Design the piece that strikes the tubes of an outdoor wind chime. It sits on a pendulum cord and may turn to any angle about it, so it must reach equally far all round. 100,000 are needed a year, two per chime.

- Mount: a metal sleeve on the cord, with a 3 mm barrel standing on a 4.5 mm flange. The piece drops over the barrel and rests on the flange. The barrel is 8 mm long. Once the piece is on, the barrel is pinched just above it and spreads to 4 mm wide, which must trap the piece.
- Targets: 8 mm tubes, upright, with their axes 22.0 to 26.5 mm from the cord's axis. Resting gaps must lie between 2.5 and 8 mm.
- Mass: 5 g at most, so that a light breeze can move the pendulum.
- It should catch the sun and must not rust.

Reaching equally far at any turn means a round disc. The nearest tube allows a radius of 22.0 - 4 - 2.5 = 15.5 mm, and the farthest asks for at least 26.5 - 4 - 8 = 14.5 mm. A diameter of 30 mm sits between them and gives gaps of 3.0 to 7.5 mm.

The thickness is 1.9 mm, which leaves about 6 mm of barrel above the disc for the pinch. The 3.1 mm hole slips over the 3 mm barrel but cannot pass the 4 mm pinch or the 4.5 mm flange.

In 5052 aluminium the disc weighs 3.6 g; steel would weigh about 10 g and break the limit. At 100,000 a year a compound die pays: it pierces and blanks the flat disc in one stroke, and the hole is wider than the sheet is thick, which is kind to the punch. Tumbling takes off the burrs and brightens the faces, and clear anodising keeps them bright in the rain.

The model, in CadQuery:

```python
"""Striker."""

import cadquery as cq

STRIKER_D, STRIKER_T = 30, 1.9
STRIKER_HOLE_D = 3.1  # slips over the sleeve before that is pinched

striker = (
    cq.Workplane("XY")
    .circle(STRIKER_D / 2)
    .circle(STRIKER_HOLE_D / 2)
    .extrude(STRIKER_T)
)

result = striker
```
